Cables run along half of a machine bed under a duct, and something must carry that duct and one limit switch. The datum is the bed's middle on the cables' centreline, at the deck's top. M5 screws into the bed at x = 30, 630, 1,230 and 1,830, y = ±92, also hold the duct, whose flanges are 200 mm wide. M6 studs rise from the deck at x = 1,874, y = ±82 for a socket panel, and at x = 1,750, y = 53 and -7 for earth leads. A 40 mm cable entry is at (1,000, -7).

The switch needs an upright face at y = 103, with M4 screws at x = 985.5 and 1,010.5, z = 84, adjustable 6 mm up and down. Moving parts pass at z = 120, and the bed ends at x = 2,000. Loads are a few kilograms of cable, indoors. Forty are needed a year.

A plain U does both jobs: its floor carries the duct and one wall carries the switch. It is 2 mm DC01 sheet, laser cut with every opening and folded twice, which needs no special tooling.

The U is 210 mm wide outside. Between the bend radii that leaves 202 mm of flat floor for the duct's 200 mm flanges. The walls are 100 mm high. The switch's slots reach z = 92, so nearly 8 mm of sheet remains above them, and the passing parts clear the edge by 20 mm.

The two slots are 4.5 mm wide and upright, so the switch can be set to the part that trips it. Holes of 9 mm let the trough drop over the M6 studs. It is 1,930 mm long and open at both ends. Powder coating is masked at the two earth points, where the lugs need bare metal.

CAD program (OpenSCAD, mm):

```openscad
/* Trough. Carries the duct and a limit switch. */

$fn = 96;

// clearance holes
CLEAR_4 = 4.5;
CLEAR_5 = 5.5;
CLEAR_8 = 9;
SHEET = 2;
TIE_TOP = 200;
DECK_TOP = TIE_TOP + SHEET;
FOOT_PITCH = 600;
FOOT_XS = [for (k = [0:3]) k * FOOT_PITCH];
STROKE = 2300;
SLOT_WAY = 6;
TROUGH_L = 1930;
TROUGH_W = 210;
TROUGH_H = 100;
TROUGH_SCREW_X = 30;
TROUGH_SCREW_Y = 92;
TROUGH_SCREWS = [for (x = FOOT_XS, s = [1, -1]) [x + TROUGH_SCREW_X, s * TROUGH_SCREW_Y]];

// pump, platform, bus, air, spare signal, spare motor, robot, power, earth, feedback: from the near side
CABLE_D = [6, 8, 8, 8, 12, 16, 16, 12, 6, 8];
SPARE_SIGNAL = 4;
SPARE_MOTOR = 5;
EARTH = 8;
LANE_PLAY = 2;
DIVIDER_T = 2;
LANE_PITCHES = [for (d = CABLE_D) d + LANE_PLAY + DIVIDER_T];

// sum of the first n values
function sum(values, n) = n == 0 ? 0 : values[n - 1] + sum(values, n - 1);

LANE_EDGES = [for (k = [0:len(CABLE_D)]) sum(LANE_PITCHES, k) - sum(LANE_PITCHES, len(CABLE_D)) / 2];
LANE = [for (k = [0:len(CABLE_D) - 1]) (LANE_EDGES[k] + LANE_EDGES[k + 1]) / 2];
SPARE_Y = (LANE[SPARE_SIGNAL] + LANE[SPARE_MOTOR]) / 2;
DUCT_X1 = 1850;
SPARE_ENTRY = [1000, SPARE_Y];  // up through deck and trough
SPARE_HOLE = 40;
PANEL_STUDS = [for (y = [-82, 82]) [DUCT_X1 + 24, y]];
EARTH_STUDS = [for (y = [LANE[EARTH], SPARE_Y]) [1750, y]];
FLAG_X = -1360;
FLAG_FLAT = 90;
SWITCH_LEAD = FLAG_FLAT / 2 + 13;  // the switch lies this far beyond the middle of the part that trips it, at the end of that part's stroke
SWITCH_X = FLAG_X + STROKE + SWITCH_LEAD;
SWITCH_Z = 256;
SWITCH_SCREW_X = 12.5;
SWITCH_SCREW_Z = 30;
LEAD_Z = SWITCH_Z + SWITCH_SCREW_Z;
EPS = 0.01;

// Holes through the floor of the trough.
module holes(d, spots) {
    for (p = spots)
        translate([p.x, p.y, -EPS])
            cylinder(d = d, h = SHEET + 2 * EPS);
}

// Rectangle that stands on y = 0, with its two lower corners rounded.
module round_bottomed(width, height, radius) {
    hull() {
        for (s = [1, -1])
            translate([s * (width / 2 - radius), radius])
                circle(radius);
        translate([-width / 2, radius])
            square([width, height - radius]);
    }
}

// Folded sheet, with that inside radius at each corner.
module channel_section(width, height, thickness, radius) {
    difference() {
        round_bottomed(width, height, radius + thickness);
        translate([0, thickness])
            round_bottomed(width - 2 * thickness, height - thickness + EPS, radius);
    }
}

// For a limit switch at x, in a wall at y that stands on that floor. They are upright, so that its height can be set to the part that trips it.
module switch_slots(x, y, floor_z) {
    for (s = [1, -1])
        translate([x + s * SWITCH_SCREW_X, y, LEAD_Z - floor_z])
            rotate([90, 0, 0])
                linear_extrude(2 * (SHEET + EPS), center = true)
                    hull()
                        for (way = [-SLOT_WAY, SLOT_WAY])
                            translate([0, way])
                                circle(d = CLEAR_4);
}

module trough() {
    difference() {
        rotate([90, 0, 90])
            linear_extrude(TROUGH_L)
                channel_section(TROUGH_W, TROUGH_H, SHEET, SHEET);
        holes(CLEAR_5, TROUGH_SCREWS);
        holes(CLEAR_8, concat(EARTH_STUDS, PANEL_STUDS));
        holes(SPARE_HOLE, [SPARE_ENTRY]);
        switch_slots(SWITCH_X, TROUGH_W / 2, DECK_TOP);
    }
}

trough();
```
